This part slides up and down a chair leg as the chair folds, and carries one corner of the seat. Measure from the leg's axis and from the level of its two brace rivets. A nylon guide tube, 25 mm outside and 20.6 mm inside, runs right through it from 28 mm above that level to 219 mm below it on a front leg and 14 mm on a rear one, with a 4 mm cross hole at the level itself. Two 14 mm braces hang below on 5 mm rivets, 28 mm out along two sides at right angles, one centred 7.6 mm outside the leg's plane and one 7.6 mm inside; they run 8 mm past the rivets and lean 2.5° to 38.8°. A steel collar wraps a neck 29 mm wide, from 14.5 mm above the rivets. Its tab rests at 28 mm and reaches 40 mm out, on the outer brace's side. A 4 mm cross rivet holds it, 21.5 mm out and 20.5 mm up. The seat pulls 125 N down and 300 N inward. Yearly need: 40,000.

The guide tube has to stay fixed in the slider, so I mould the slider over it in glass-filled nylon (PA6-GF30). The melt fills the tube's 4 mm cross hole and keys the two together without a fastener.

Both forks open downward and outward along the mould's pull, and the braces swing in gaps 14.6 mm wide at the root. The round body is 29 mm across at its widest, which leaves 2 mm over the tube there and, after the draft, 1.7 mm at its lower end.

Above the forks the neck runs on sideways as a saddle, 29 mm wide and reaching 36 mm from the axis, so the collar's tab lies on a broad seat. Solid, it would be a thick lump that sinks and cools slowly. I core it out to 2.6 mm walls, which the draft thins to 2.2 mm at the top, and leave one rib in line with the cross rivet, to keep the side walls apart when the rivet is set. Without a floor beside the outer brace's fork, the outer core would leave a hole 10.6 by 9 mm that runs 14 mm up to the tab, and on a high chair that can trap a child's finger. So both cores stop 2.6 mm short there. The floor this leaves is flush with the saddle's underside and runs on 2.6 mm over the outer brace's fork, which it would otherwise touch only along an edge. Over the inner brace's fork it runs right up to the wall round the guide tube, since a 2.6 mm overlap would leave a small wedge of core steel between them that runs out to a sharp edge. A 1 mm chamfer runs round the top edge.

The model, in OpenSCAD:

```openscad
// Left slider, drawn upside down: the origin lies on the leg's axis at the level of the brace rivets, and z runs down, toward the braces.

$fn = 96;
eps = 0.01;

BRACE_D = 14;
BRACE_SHIFT = BRACE_D / 2 + 0.6;  // of each brace from the plane of its two legs
PIN_HIGH = 469;
PIN_OUT = 28;
RIVET_D = 5;
COLLAR_RIVET_D = 4;
PLAY = 0.2;  // of a rivet in its hole
DRAFT = 0.6;  // of walls
RING_DRAFT = 1;  // of cores
HUB_D = 29;
FORK_W = 21;
FORK_GAP = BRACE_D + 0.6;
FORK_REACH = 36;
FORK_BACK = 14;
FORK_LIP = 8;
FORK_WEB = 3;
SLIDER_SKIRT = 14;
SLEEVE_D = 25;
SLEEVE_WALL = 2.2;
SLEEVE_KEY_D = 4;  // a cross hole, which the slider's melt fills
SADDLE_WALL = 2.6;
COLLAR_T = 2;
COLLAR_TOP = 499;
COLLAR_FOOT = PIN_HIGH + FORK_BACK + 0.5;  // the collar clears the forks, so that its tab seats on the saddle
TAB_FROM = 3;
TAB_TO = 40;
TAB_MID = (TAB_FROM + TAB_TO) / 2;
COLLAR_RIVET_Z = COLLAR_FOOT + 6;
SLIDER_NECK = COLLAR_TOP - COLLAR_T - PIN_HIGH;

far = -BRACE_SHIFT - FORK_W / 2;
near = -BRACE_SHIFT + FORK_W / 2;
wall = (FORK_W - FORK_GAP) / 2;
height = FORK_BACK + FORK_LIP;
neck_depth = SLIDER_NECK - FORK_BACK;

// The room of a hole along x.
module cross_pin(d, at, length = 60) {
    translate(at) rotate([0, 90, 0]) cylinder(d = d, h = length, center = true);
}

// A thin slice of a drafted solid, to be hulled with others.
module layer(z, inset) {
    translate([0, 0, z]) linear_extrude(eps) offset(delta = -inset) children();
}

// A convex outline, extruded upward and narrowing.
module drafted(height) {
    hull() {
        layer(0, 0) children();
        layer(height - eps, height * tan(DRAFT)) children();
    }
}

module fork_outline() {
    hull() {
        polygon([[0, near], [0, 0.5 - HUB_D / 2], [14, far]]);
        for (y = [far + 1, near - 1]) translate([FORK_REACH - 1, y]) circle(r = 1);
    }
}

module gap_outline() {
    polygon([
        [6, near - wall], [6, far + wall + 2.3], [14, far + wall],
        [40, far + wall], [40, near - wall]
    ]);
}

// the gap is drawn at the web and widens to its mouth
module gap(fillet = 1.2) {
    translate([0, 0, FORK_WEB - FORK_BACK]) hull() {
        for (a = [-90:5:0])
            layer(fillet * (1 + sin(a)), fillet * (1 - cos(a) - tan(DRAFT))) gap_outline();
        layer(height - eps, -height * tan(DRAFT)) gap_outline();
    }
}

module fork_pins() {
    for (angle = [0, -90])
        rotate(angle) cross_pin(RIVET_D + PLAY, [BRACE_SHIFT, PIN_OUT, 0], FORK_W + 2);
}

// A hub with two forks a quarter turn apart: one takes an outer brace, the other an inner one.
module forked_hub(above) {
    difference() {
        union() {
            for (angle = [0, 90]) rotate(angle) difference() {
                translate([0, 0, -FORK_BACK]) drafted(height) fork_outline();
                gap();
            }
            translate([0, 0, -FORK_BACK]) drafted(FORK_BACK + above) circle(d = HUB_D);
            neck();
        }
        fork_pins();
    }
}

module neck_outline() {
    hull() {
        circle(d = HUB_D);
        for (side = [-1, 1])
            translate([FORK_REACH - SADDLE_WALL, side * (HUB_D / 2 - SADDLE_WALL)])
                circle(r = SADDLE_WALL);
    }
}

module neck(chamfer = 1) {
    translate([0, 0, -FORK_BACK]) mirror([0, 0, 1]) hull() {
        layer(0, 0) neck_outline();
        layer(neck_depth - chamfer - eps, (neck_depth - chamfer) * tan(DRAFT)) neck_outline();
        layer(neck_depth - eps, neck_depth * tan(DRAFT) + chamfer) neck_outline();
    }
}

// The room of a nylon tube that runs on the leg, right through the slider that is moulded over it, and of its bore.
module guide_sleeve() {
    difference() {
        translate([0, 0, -SLIDER_NECK - eps])
            cylinder(d = SLEEVE_D, h = SLIDER_NECK + SLIDER_SKIRT + 2 * eps);
        difference() {
            cross_pin(SLEEVE_KEY_D, [0, 0, 0]);
            cylinder(r = SLEEVE_D / 2 - SLEEVE_WALL, h = SLEEVE_D, center = true);
        }
    }
}

// the cores are drawn at their mouths, in the face that the tab lies on, where the draft has widened them
spread = neck_depth * tan(RING_DRAFT);
core_y = HUB_D / 2 - SADDLE_WALL + spread;
core_end = FORK_REACH - SADDLE_WALL + spread;
ring_r = SLEEVE_D / 2 + SADDLE_WALL - spread;
// a rib in line with the rivet takes its grip
rib_from = TAB_MID - SADDLE_WALL / 2 + spread;
rib_to = TAB_MID + SADDLE_WALL / 2 - spread;

// the centres of the cores' corner fillets; those beside the ring touch it from outside
core_fillet = 1 + spread;
corner_y = core_y - core_fillet;
corner_x = sqrt(pow(ring_r + core_fillet, 2) - pow(corner_y, 2));
corner_angle = atan2(corner_y, corner_x);

ARC_STEPS = 24;

// Points of an arc; skip leaves out as many at each end.
function arc(at, r, from, to, skip = 0) = [
    for (i = [skip:ARC_STEPS - skip])
        let (a = from + (to - from) * i / ARC_STEPS)
        at + r * [cos(a), sin(a)]
];

function inner_core(inset) =
    let (r = core_fillet - inset, x = rib_from - core_fillet)
    concat(
        arc([x, -corner_y], r, 270, 360),
        arc([x, corner_y], r, 0, 90),
        arc([corner_x, corner_y], r, 90, 180 + corner_angle),
        arc([0, 0], ring_r + inset, corner_angle, -corner_angle, skip = 1),
        arc([corner_x, -corner_y], r, 180 - corner_angle, 270)
    );

function outer_core(inset) =
    let (r = core_fillet - inset, x1 = rib_to + core_fillet, x2 = core_end - core_fillet)
    concat(
        arc([x2, -corner_y], r, 270, 360),
        arc([x2, corner_y], r, 0, 90),
        arc([x1, corner_y], r, 90, 180),
        arc([x1, -corner_y], r, 180, 270)
    );

// A solid between two outlines with equally many points, counterclockwise.
module loft(bottom, z1, top, z2) {
    n = len(bottom);
    polyhedron(
        points = concat(
            [for (p = bottom) [p.x, p.y, z1]],
            [for (p = top) [p.x, p.y, z2]]
        ),
        faces = concat(
            [[for (i = [0:n - 1]) i]],
            [[for (i = [0:n - 1]) 2 * n - 1 - i]],
            [for (i = [0:n - 1]) [i, n + i, n + (i + 1) % n]],
            [for (i = [0:n - 1]) [i, n + (i + 1) % n, (i + 1) % n]]
        ),
        convexity = 4
    );
}

// the cores stop at a floor beside the outer brace's fork, which keeps a child's finger out and runs on over both forks
floor_from = FORK_W / 2 - BRACE_SHIFT - SADDLE_WALL;

module cores() {
    mouth = -eps * tan(RING_DRAFT);
    difference() {
        translate([0, 0, -SLIDER_NECK]) {
            loft(inner_core(mouth), -eps, inner_core(spread), neck_depth);
            loft(outer_core(mouth), -eps, outer_core(spread), neck_depth);
        }
        // the block reaches on through the underside, for a clean cut
        translate([0, floor_from, -FORK_BACK - SADDLE_WALL])
            cube([FORK_REACH, HUB_D, 2 * SADDLE_WALL]);
    }
}

module collar_rivet() {
    rotate(-90) cross_pin(COLLAR_RIVET_D + PLAY, [0, TAB_MID, PIN_HIGH - COLLAR_RIVET_Z]);
}

difference() {
    forked_hub(SLIDER_SKIRT);
    cores();
    guide_sleeve();
    collar_rivet();
}
```
